This plate carries a small fan motor on a flat panel, and 300,000 are needed a year. Measure from its front face and the shaft axis, with angles anticlockwise from a mounting line, seen from the front; everything repeats at 120°. The panel has M4 screws at 0°, on a circle of 88 or 111 mm, and only the shaft may pass its plane. Behind, a bearing housing with a 38 mm foot seats 5 mm back. It has M3 pan-head screws (heads 2.4 mm high) at 70° on a 15.5 mm radius, and lugs 5.2 mm wide at 10°, reaching a 12.8 mm radius. Its 22 mm bearing stands forward to 2.3 mm behind the face. A 0.91 mm thick cover rim, 85.6 mm across, lies on the plate's back and must be centred and held for good; it has 4.8 mm slots at 60°, open outward from a 41 mm radius, and is cut away to 9 mm across round each M4 screw of the 88 mm circle. The shaft sees 30 N sideways, 10 mm ahead of the face, in dry rooms.

The side load is only 30 × 10 = 300 N·mm about the face, or some 5 N at the worst screw on the 88 mm circle. So thin strip will do, and I stamp the plate from 1.21 mm galvanised steel.

A 3.8 mm dish brings the back of its floor to the housing's foot. The M3 heads then end 1.4 mm behind the mounting face. The 22.2 mm centre hole leaves 0.1 mm round the bearing for retaining compound, and three notches take the lugs with 0.2 mm play.

Three ears taper from 20 to 9 mm. Each has a 4.5 mm hole on the inner circle and a 6 mm radial slot on the outer one.

Tabs 4.5 mm wide leave the die standing square. They centre the cover in its slots, then fold round the rim and lap 1.8 mm behind it. A 2.8 mm relief on each side keeps the bend from tearing into the disc.

The part in CadQuery (millimetres):

```python
"""Flange. Its front face lies at z = 0 and looks toward +z. The mounting line at 0° is +y here, so angles are 90° more, give or take the 120° repeat."""

import math
import cadquery as cq

FLANGE_D = 86
FLANGE_T = 1.21  # 18 gauge as plain steel; galvanised 18 gauge is 1.31
EAR_ANGLE = 90  # the first of three
EAR_TIP_R = 60
EAR_TIP_W = 9
EAR_ROOT_W = 20
EAR_CORNER = 1.5
MOUNT_HOLE_D = 4.5  # M4 clearance
MOUNT_HOLE_R = 44
MOUNT_SLOT_R = 55.5
MOUNT_SLOT_L = 6
DISH_DEPTH = 3.8
DISH_R = 19.5  # where floor and wall would meet
DISH_SLOPE = 55
DISH_BEND = 2.5
CENTRE_HOLE_D = 22.2  # the bearing centres its housing in it, and is bonded to it
TAB_ANGLE = EAR_ANGLE + 60
TAB_W = 4.5
TAB_FOLD_R = 41
TAB_LAP = 1.8  # behind the cover's rim
TAB_CORNER = 0.6  # at the tip, to lead the cover's slots on
RELIEF_W = 2.8
RELIEF_R = 39.8
RELIEF_CORNER = 0.8
SCREW_ANGLE = 40
SCREW_R = 15.5
SCREW_HOLE_D = 3.4
LUG_ANGLE = SCREW_ANGLE + 60
LUG_W = 5.2
LUG_OUT_R = 12.8
LUG_PLAY = 0.2
COVER_T = 0.91  # 20 gauge as plain steel; galvanised 20 gauge is 1.01
TAB_BEND_L = math.pi * (COVER_T + FLANGE_T) / 4  # a quarter turn of the hem, unrolled
LEFT = (False, True, True)


def tan(degrees):
    return math.tan(math.radians(degrees))


def three(body, angle):
    """Three copies of a body round the z axis, the first turned by an angle."""
    return cq.Workplane().polarArray(0, angle, 360, 3).eachpoint(lambda loc: body.val().moved(loc))


def dish_line(behind, reach):
    """Corners and bend radii of the flange's section, at a depth behind its front face."""
    shift = behind * tan(DISH_SLOPE / 2)
    top = DISH_R + DISH_DEPTH / tan(DISH_SLOPE)
    points = [(0, -DISH_DEPTH - behind), (DISH_R + shift, -DISH_DEPTH - behind), (top + shift, -behind), (reach, -behind)]
    return points, [DISH_BEND + behind, DISH_BEND + FLANGE_T - behind]


def flange_section():
    """Half the dished sheet's section, from the axis outward."""
    (front, front_radii), (back, back_radii) = [dish_line(t, EAR_TIP_R + 2) for t in (0, FLANGE_T)]
    section = cq.Sketch().polygon([*back, *reversed(front), back[0]])
    for corner, radius in zip(front[1:3] + back[1:3], front_radii + back_radii):
        section = section.reset().vertices(cq.selectors.NearestToPointSelector(corner)).fillet(radius)
    return section.reset()


def flange_outline():
    """Disc, three ears, and the roots of the three tabs between their reliefs."""
    root = math.sqrt(FLANGE_D**2 - EAR_ROOT_W**2) / 2
    ear = (
        cq.Workplane()
        .polyline([(root, -EAR_ROOT_W / 2), (EAR_TIP_R, -EAR_TIP_W / 2), (EAR_TIP_R, EAR_TIP_W / 2), (root, EAR_ROOT_W / 2)])
        .close()
        .extrude(10, both=True)
    )
    reliefs = (
        cq.Workplane()
        .pushPoints([(RELIEF_R, (TAB_W + RELIEF_W) / 2), (RELIEF_R, -(TAB_W + RELIEF_W) / 2)])
        .box(10, RELIEF_W, 20, centered=LEFT)
        .edges("|Z")
        .fillet(RELIEF_CORNER)
    )
    beyond_fold = cq.Workplane().box(10, TAB_W + RELIEF_W, 20, centered=LEFT).translate((TAB_FOLD_R, 0, 0))
    return (
        cq.Workplane()
        .circle(FLANGE_D / 2)
        .extrude(10, both=True)
        .union(three(ear, EAR_ANGLE))
        .edges("|Z")
        .filter(lambda e: abs(e.Center().y) > 1)
        .fillet(EAR_CORNER)
        .cut(three(reliefs, TAB_ANGLE))
        .cut(three(beyond_fold, TAB_ANGLE))
    )


def centre_opening():
    """The hole round the bearing, with a notch for each of the housing's lugs."""
    notch = cq.Workplane().box(SCREW_R, LUG_W + 2 * LUG_PLAY, 20, centered=LEFT)
    return (
        cq.Workplane()
        .circle(CENTRE_HOLE_D / 2)
        .extrude(10, both=True)
        .union(three(notch, LUG_ANGLE))
        .intersect(cq.Workplane().circle(LUG_OUT_R + LUG_PLAY).extrude(10, both=True))
    )


def flange_tab(folded):
    """A tab on +x. It leaves the die standing square to the flange, where it centres and clocks the cover, and is then hemmed round the rim."""
    inner = COVER_T / 2
    outer = inner + FLANGE_T
    profile = cq.Workplane("XZ", origin=(TAB_FOLD_R, 0, -outer))
    if folded:
        profile = (
            profile.moveTo(-TAB_LAP, -outer)
            .lineTo(0, -outer)
            .threePointArc((outer, 0), (0, outer))
            .lineTo(0, inner)
            .threePointArc((inner, 0), (0, -inner))
            .lineTo(-TAB_LAP, -inner)
            .close()
        )
    else:
        length = TAB_BEND_L + TAB_LAP
        diagonal = math.sqrt(0.5)
        profile = (
            profile.moveTo(0, outer)
            .lineTo(0, inner)
            .threePointArc((inner * diagonal, inner * diagonal), (inner, 0))
            .lineTo(inner, -length)
            .lineTo(outer, -length)
            .lineTo(outer, 0)
            .threePointArc((outer * diagonal, outer * diagonal), (0, outer))
            .close()
        )
    tab = profile.extrude(TAB_W / 2, both=True)
    tip = tab.faces("<X").edges("|Z") if folded else tab.faces("<Z").edges("|X")
    return tip.fillet(TAB_CORNER)


folded = True

holes = (
    cq.Workplane()
    .polarArray(SCREW_R, SCREW_ANGLE, 360, 3)
    .circle(SCREW_HOLE_D / 2)
    .polarArray(MOUNT_HOLE_R, EAR_ANGLE, 360, 3)
    .circle(MOUNT_HOLE_D / 2)
    .polarArray(MOUNT_SLOT_R, EAR_ANGLE, 360, 3)
    .slot2D(MOUNT_SLOT_L, MOUNT_HOLE_D)
    .extrude(-10)
)

flange = (
    cq.Workplane("XZ")
    .placeSketch(flange_section())
    .revolve(360, (0, 0, 0), (0, 1, 0))
    .intersect(flange_outline())
    .cut(centre_opening())
    .cut(holes)
    .union(three(flange_tab(folded), TAB_ANGLE))
)

result = flange
```
